The upper body of a drone is two thin plastic half shells that meet along the crown. Between the front frame and the next one, 526 mm behind it, something must back that seam so that both halves can be bonded to it and to each other. Heights count from the underside of the floor. On the centre line the inside of the shells lies at 72.5 mm at the front frame, 109 mm at 136 mm aft, 143 mm at 306 mm and 173.5 mm at the second frame, on a smooth curve. The piece is bonded to both frames at its ends. A battery below reaches a height of 80 mm between 86 and 210 mm aft. The seam sees only air loads, and the shells stand in sun and rain. We need 40 a year.

The seam needs a landing for glue that follows the crown and adds little weight. I use plywood: it bonds well and is light enough to be left solid. Damp air gets under the shells and would in time part the glue lines of an interior grade, so I take exterior-grade plywood, whose glue is waterproof, and have its sides and underside brushed with epoxy before it is fitted. The top and the ends stay bare for the bond, which seals them.

The strip is a flat profile routed from 12 mm sheet and stood on edge, so the cutter gives the crown's curve directly and nothing has to be bent. The 12 mm thickness gives each half shell about 6 mm of bond.

The top edge lies 0.1 mm under the shells for the epoxy. It is also lowered slightly to suit the crown's roundness 6 mm off the centre line, so the strip's corners don't hold the shells up.

The strip is 10 mm high throughout. Where the battery begins, its underside is still at about 87 mm, which leaves 7 mm. The ends are cut upright and face the two frames. The gap between the frames is 526 mm, and a strip of just that length would leave no room for glue or for the cutter's tolerance. So the strip is 525.6 mm long and stops 0.2 mm short of each frame; epoxy fills the gaps.

The model, in OpenSCAD:

```openscad
// Nose spine, lying on its side: x runs aft from the drone's nose tip, with the front frame's rear face at x = 114; y is the height over the floor's underside; z is the sheet's thickness.

$fn = 96;

BOND = 0.1;
SHELL = 1.6;
POD = [  // x, half width, upper chine, crown
    [0, 6, 2, 6], [4, 14, 4, 14], [16, 27, 7, 27], [50, 46, 15, 48], [110, 68, 28, 73],
    [250, 96, 66, 111], [420, 116, 99, 145], [620, 125, 123, 173], [880, 125, 149, 196],
    [1090, 125, 160, 205], [1760, 125, 160, 205]];
CROWN_ARC = 70;
CAP_X = POD[4][0];
FRAME_T = 4;
GEAR_FRAME_X = 640;
SPINE_W = 12;  // the strip under the crown's seam
SPINE_H = 10;
SPINE_PLAY = 0.2;  // its gap to each frame, which epoxy fills
STEPS = 144;

function rate(i, j) = (POD[i + 1][j] - POD[i][j]) / (POD[i + 1][0] - POD[i][0]);

// The slope of column j at an inner row i.
function slope(i, j) =
    let (a = rate(i - 1, j), b = rate(i, j))
    a * b > 0 ? 2 * a * b / (a + b) : 0;

// The pod's sizes at x, on curves that pass through all rows and never overshoot them.
function between(x) =
    let (
        k = max([for (i = [0:len(POD) - 2]) if (POD[i][0] <= x) i]),
        h = POD[k + 1][0] - POD[k][0],
        t = (x - POD[k][0]) / h
    )
    [for (j = [1:3])
        (1 + 2 * t) * pow(1 - t, 2) * POD[k][j]
        + t * pow(1 - t, 2) * h * slope(k, j)
        + t * t * (3 - 2 * t) * POD[k + 1][j]
        + t * t * (t - 1) * h * slope(k + 1, j)];

// The first points of the upper outline at x, from the centre line outward.
function upper_outline(x) =
    let (size = between(x), w = size[0], chine = size[1], crown = size[2])
    [for (k = [0:2]) let (a = k * CROWN_ARC / 8)
        [w * sin(a) / sin(CROWN_ARC),
         chine + (crown - chine) * (cos(a) - cos(CROWN_ARC)) / (1 - cos(CROWN_ARC))]];

// The inward direction of the outline's segment k, and how far it moves to lie depth under the sloping surface.
function wall(x, k, depth) =
    let (
        here = upper_outline(x),
        ahead = upper_outline(x + 0.1),
        behind = upper_outline(x - 0.1),
        along = (here[k + 1] - here[k]) / norm(here[k + 1] - here[k]),
        inward = [along[1], -along[0]],
        rise = (ahead[k] + ahead[k + 1] - behind[k] - behind[k + 1]) * inward / 0.4
    )
    [inward, depth * sqrt(1 + rise * rise)];

// The height of the strip's upper face at x.
function crown(x) =
    let (
        here = upper_outline(x),
        m = wall(x, 0, SHELL + BOND),
        n = wall(x, 1, SHELL + BOND),
        top = here[0][1] + m[1] / m[0][1],
        side = here[1] + (m[0] * m[1] + n[0] * n[1]) / (1 + m[0] * n[0])
    )
    top - (top - side[1]) * pow(SPINE_W / 2 / side[0], 2);

start = CAP_X + FRAME_T + SPINE_PLAY;
end = GEAR_FRAME_X - SPINE_PLAY;
top = [for (k = [0:STEPS]) let (x = start + (end - start) * k / STEPS) [x, crown(x)]];

// exterior-grade plywood; sides and underside sealed with epoxy
linear_extrude(SPINE_W)
    polygon(concat(
        [for (p = top) p - [0, SPINE_H]],
        [for (k = [STEPS:-1:0]) top[k]]
    ));
```
